Four leads, each 1.5 mm thick and together 3.6 mm across, leave a small motor through the side of its metal end cover, and this piece guards them from the edge, grips them and keeps chips out. The opening is a slot in a 1.6 mm wall, 7 mm wide at its open end and 8.5 mm deep, narrowing to 6.1 mm at its closed end, with 2.5 mm corners there; its open end is shut by the flat steel stator, and the leads' centre lies 5 mm from that steel. Going away from the steel, the wall's outer face leans 1.5° toward the motor's axis and its inner face 3°. The leads are already soldered inside the motor when the piece is drawn on over their free ends. Inside the wall there is a space 11.8 mm wide, but for the first 2.8 mm from the steel it is only a little over 1 mm deep, up to a plastic insulator; the cover reaches about 100 °C, and a year's output takes 100,000 pieces.

It has to seal and grip without any fastener, so I mould it in EPDM rubber, which stands the 100 °C. The neck follows the slot's outline but is 0.25 mm larger all round, the flat end included. When the stator closes the slot, it squeezes the rubber against all sides.

A 1 mm flange outside, 11.5 by 9.5 mm, covers the slot's edges. A 0.9 mm flange inside is 9.4 mm wide, so it overlaps the slot by at least 1.2 mm on each side and stops the piece from being pulled out. Both flanges are flat on the stator side, so the whole grommet slides in from the slot's open end.

The hole tapers from 4.2 mm outside to 3.0 mm inside. The leads' free ends enter at the inner end, where the rubber must stretch by a fifth to pass the 3.6 mm bundle and then grips it, while the wider mouth lets the leads bend without a sharp edge. A sliding pin forms the hole in the mould.

The model, in FreeCAD:

```python
"""Grommet. z runs from the stator's flat face into the slot; y runs outward from the motor's axis, 28 mm from the cover's side."""

from math import radians, tan

import FreeCAD as App
import Part
from FreeCAD import Vector

WIDTH = 56
STOCK = 0.3
DRAFT = 1.5
CORE_DRAFT = 3
GROMMET_W, GROMMET_L, GROMMET_T, GROMMET_CORNER, GROMMET_EDGE = 11.5, 9.5, 1, 4.5, 0.4
EXIT_Z = 5
EXIT_D = 4.2
GRIP_D = 3  # the hole narrows onto the bundle of four leads, 3.6 across
NOTCH_W, NOTCH_DEPTH, NOTCH_CORNER, NOTCH_WALL = 7, 8.5, 2.5, 1.6
BARB_W, BARB_T, NECK_SQUEEZE = 9.4, 0.9, 0.25


def slope(depth, angle=CORE_DRAFT):
    return depth * tan(radians(angle))


def round_top(solid, radius):
    """Round the two upper corners, whose edges run along y."""
    middle = solid.CenterOfMass.z
    corners = [
        e
        for e in solid.Edges
        if abs(e.tangentAt(e.FirstParameter).y) > 0.99 and e.CenterOfMass.z > middle
    ]
    return solid.makeFillet(radius, corners)


outside = WIDTH / 2 - slope(GROMMET_L, DRAFT)
inside = WIDTH / 2 - NOTCH_WALL - slope(EXIT_Z)

flange = Part.makeBox(GROMMET_W, GROMMET_T, GROMMET_L, Vector(-GROMMET_W / 2, outside, 0))
flange = round_top(flange, GROMMET_CORNER)
rim = [
    e
    for e in flange.Edges
    if e.CenterOfMass.y > outside + GROMMET_T - 0.001 and e.CenterOfMass.z > 0.001
]
flange = flange.makeFillet(GROMMET_EDGE, rim)

barb = Part.makeBox(BARB_W, BARB_T, NOTCH_DEPTH, Vector(-BARB_W / 2, inside - BARB_T, 0))
barb = round_top(barb, NOTCH_CORNER)

# the neck, which slot and stator squeeze
foot = NOTCH_W / 2 - slope(STOCK)
head = NOTCH_W / 2 - slope(NOTCH_DEPTH + STOCK)
outline = Part.makePolygon(
    [
        Vector(-foot, outside, 0),
        Vector(foot, outside, 0),
        Vector(head, outside, NOTCH_DEPTH),
        Vector(-head, outside, NOTCH_DEPTH),
        Vector(-foot, outside, 0),
    ]
)
outline = outline.makeOffset2D(NECK_SQUEEZE, join=2).Wires[0]
neck = Part.Face(outline).extrude(Vector(0, inside - outside, 0))
neck = round_top(neck, NOTCH_CORNER + NECK_SQUEEZE)

lead_hole = Part.makeCone(
    EXIT_D / 2,
    GRIP_D / 2,
    outside + GROMMET_T - inside + BARB_T,
    Vector(0, outside + GROMMET_T, EXIT_Z),
    Vector(0, -1, 0),
)

result = flange.fuse(neck).fuse(barb).cut(lead_hole)
Part.show(result)
```
